A disk store gets its signals and its air through two couplings near the top of its bulkhead's back, and this part holds them. One is a panel plug M20 x 1.5 with a 28 mm collar, the other a coupling M12 x 1 with a 20 mm collar; both point straight up, 40 mm off the bulkhead and 42 mm apart, the M20 plug on the right as one faces the bulkhead's back, each clamped by a nut from below. The bulkhead has two M5 threads 44 mm apart, centred between them and 20 mm below the collars' seat. Plugging in by hand may press down with 100 N. Indoors, dry and clean; 100 a year.

The couplings' seat is square to the bulkhead's face, so a plain angle is enough: a foot on the bulkhead and a level panel, from one blank with one fold. At 100 a year, laser and press brake need no tool of their own.

The panel is 84 mm wide, which leaves 7 mm outside the larger collar, and 66 mm deep, which puts 26 mm of metal beyond the couplings' axes. The foot is 30 mm high and runs down from the panel, past the two 5.5 mm screw holes.

Thickness follows from the push: 100 N x 40 mm on the foot's section beside its screw holes, 73 x 2 mm in all, is 82 N/mm², which 5052-H32 carries easily. The coupling holes are 20.5 and 12.5 mm, half a millimetre over their threads. The inside bend is 2 mm, equal to the sheet.

The model, in OpenSCAD:

```openscad
// Inlet bracket. Its foot lies on z = 0, its panel stands under y = 0.

$fn = 96;

INLET_WIDTH = 84;
INLET_FOOT = 30;
INLET_DEPTH = 66;
INLET_T = 2;
INLET_PORTS = [[-21, 20], [21, 12]];  // [x, diameter], x as seen from behind the panel
INLET_PORT_Z = 40;
INLET_SCREWS = [-22, 22];
INLET_SCREW_Y = -20;
CLEAR = 5.5;  // M5 clearance
eps = 0.01;

t = INLET_T;

function arc(centre, r, from, to, steps = $fn / 4) =
    [for (i = [0:steps])
        let (a = from + (to - from) * i / steps)
        centre + r * [cos(a), sin(a)]];

// Side profile: y to the right, z up.
module angle() {
    bend = [-2 * t, 2 * t];
    polygon(concat(
        [[-INLET_FOOT, 0]],
        arc(bend, 2 * t, -90, 0),
        [[0, INLET_DEPTH], [-t, INLET_DEPTH]],
        arc(bend, t, 0, -90),
        [[-INLET_FOOT, t]]
    ));
}

// Cutter through the sheet, down from its top face at z = 0.
module hole(diameter) {
    translate([0, 0, -t - eps])
        cylinder(d = diameter, h = t + 2 * eps);
}

difference() {
    rotate([90, 0, 90])
        linear_extrude(INLET_WIDTH, center = true)
            angle();

    for (x = INLET_SCREWS)
        translate([x, INLET_SCREW_Y, t])
            hole(CLEAR);

    for (port = INLET_PORTS)
        translate([-port[0], 0, INLET_PORT_Z])
            rotate([-90, 0, 0])
                hole(port[1] + 0.5);
}
```
